We need the middle body of a 70 mm square motor: it holds the stator, joins two end caps 62 mm apart and leads away about 26 W. Take z from its front end, x and y from the shaft axis, in mm.

- Stator: 57.95 across, from z 7 to 51.8, glued in from the rear. A key 3 wide reaches radius 30 on the -y side. An insulator 56.4 across goes ahead of it.
- Caps: spigots 56.95 x 4 in front, 57.95 x 3 at the rear.
- M4 screws run through at (15, 30) and its quarter turns. At (-15, 30) a 3 mm dowel stands 4 out of each cap.
- Customer's M5 screws at (±28.3, ±28.3) reach z 7.
- Lead grommet on the +x side, at the rear end: 10 wide, 4.5 deep, with 3 mm round ribs at x 31, y ±5.

1,500 a year, for dry rooms.

Nearly everything here runs straight from end to end, so an extrusion in 6063-T6 gives outline, 5 mm screw ways and keyway at once. It is sawn, bored, notched and drilled, then anodised black with the bores masked.

The corners are recessed to 20.5 from the centre lines, 7.8 from the M5 screws' axes. A sharp root would lie 28.99 from the axis, inside the 29 radius of the stator seat. The 6 mm root radius leaves 2.5 of wall.

The bore is 57 for the first 7 mm and 58 behind. That step is the stator's stop, and the insulator still passes it. Both bores are cut in one chucking, so caps and stator share an axis. The keyway has 0.4 of play.

Dowel ways are 3.1 wide and 5 deep. The rear notch has round grooves for the grommet's ribs. Each side has four 2 mm grooves and two fine lines.

The part in build123d (millimetres):

```python
"""Housing."""

from math import radians, tan
from build123d import *

FRAME = 70
FRONT_L = 18
HOUSING_L = 62
RECESS, ROOT_R, EDGE_R = 20.5, 6, 5  # corner recesses: wall from the middle, root, outer edges
GROOVES, GROOVE_W = (-7, -3, 3, 7), 2
GROOVE_DEPTH, GROOVE_R = 2, 0.5
LINES, LINE_W = (-15, 15), 0.6  # fine vee lines
LEAD_IN, EDGE_BREAK = 0.5, 0.3
TIE_AT = (15, 30)
TIE_WAY_D = 5  # the screws' ways through the extrusion
DOWEL_AT = (-15, 30)
DOWEL_WAY_D, DOWEL_WAY_DEPTH = 3.1, 5  # in the housing
DRILL_POINT = 118
STATOR_SEAT_D, REGISTER_D = 58, 57  # H7, bored in one chucking
KEY_ANGLE, KEY_W, KEY_H, KEY_PLAY = 270, 3, 1, 0.4  # clocks the stator
STACK_Z = 25
NOTCH_W, RIB_X, RIB_D = 10, 31, 3
PHASE_NOTCH = 4.5
GROMMET_X = 29
GROMMET_L = 7
OUTWARD = (Align.MIN, Align.CENTER)


def on_tooth(angle, out, across, height=0):
    """The point (out, across, height), turned about the shaft axis by that angle."""
    return Vector(out, across, height).rotate(Axis.Z, angle)


TIES = [tuple(on_tooth(90 * k, *TIE_AT))[:2] for k in range(4)]
RIBS = [(RIB_X, side * NOTCH_W / 2) for side in (-1, 1)]


def point_length(d):
    return d / 2 / tan(radians(DRILL_POINT / 2))


def body_outline(edge_radius):
    """The square with its four corner recesses."""
    with BuildSketch() as outline:
        Rectangle(FRAME, 2 * RECESS)
        Rectangle(2 * RECESS, FRAME)
        roots = [v for v in outline.vertices() if abs(abs(v.X) - abs(v.Y)) < 1]
        edges = [v for v in outline.vertices() if abs(abs(v.X) - abs(v.Y)) > 1]
        if edge_radius:
            fillet(edges, edge_radius)
        fillet(outline.vertices().sort_by_distance((0, 0, 0))[:len(roots)], ROOT_R)
    return outline.sketch


def turned(*profile):
    """The body of revolution about Z with these (radius, z) corners."""
    with BuildPart() as body:
        with BuildSketch(Plane.XZ):
            Polygon(*profile, align=None)
        revolve(axis=Axis.Z)
    return body.part


def notch_outline():
    """A grommet's way through the wall, with a groove for each of its ribs."""
    with BuildSketch() as notch:
        with Locations((GROMMET_X, 0)):
            Rectangle(2 * GROMMET_L, NOTCH_W)
        with Locations(*RIBS):
            Circle(RIB_D / 2)
    return notch.sketch


def housing_section(bore):
    """The extruded section, with that bore."""
    with BuildSketch() as section:
        add(body_outline(EDGE_R))
        with PolarLocations(FRAME / 2, 4):
            with Locations(*[(0, y) for y in GROOVES]):
                RectangleRounded(2 * GROOVE_DEPTH, GROOVE_W, GROOVE_R, mode=Mode.SUBTRACT)
            with Locations(*[(0, y) for y in LINES]):
                RegularPolygon(LINE_W / 2, 4, mode=Mode.SUBTRACT)
        Circle(bore / 2, mode=Mode.SUBTRACT)
        with Locations(*TIES):
            Circle(TIE_WAY_D / 2, mode=Mode.SUBTRACT)
        with Locations(Rot(0, 0, KEY_ANGLE)):
            Rectangle(STATOR_SEAT_D / 2 + KEY_H + KEY_PLAY, KEY_W + KEY_PLAY, align=OUTWARD, mode=Mode.SUBTRACT)
    return section.sketch


register, seat, shoulder = REGISTER_D / 2, STATOR_SEAT_D / 2, STACK_Z - FRONT_L
with BuildPart() as housing:
    extrude(housing_section(REGISTER_D), amount=HOUSING_L)
    # stator seat with its shoulder, and the lead-ins
    add(turned((0, shoulder), (seat, shoulder), (seat, HOUSING_L - LEAD_IN), (seat + LEAD_IN, HOUSING_L), (0, HOUSING_L)), mode=Mode.SUBTRACT)
    add(turned((0, 0), (register + LEAD_IN, 0), (0, register + LEAD_IN)), mode=Mode.SUBTRACT)
    # notch for the phase grommet, and a way for a dowel in each end
    extrude(Pos(0, 0, HOUSING_L) * notch_outline(), amount=-PHASE_NOTCH, mode=Mode.SUBTRACT)
    r = DOWEL_WAY_D / 2
    way = turned((0, 0), (r + EDGE_BREAK, 0), (r, EDGE_BREAK), (r, DOWEL_WAY_DEPTH), (0, DOWEL_WAY_DEPTH + point_length(DOWEL_WAY_D)))
    with Locations(Pos(DOWEL_AT), Pos(*DOWEL_AT, HOUSING_L) * Rot(180, 0, 0)):
        add(way, mode=Mode.SUBTRACT)

result = housing.part
```
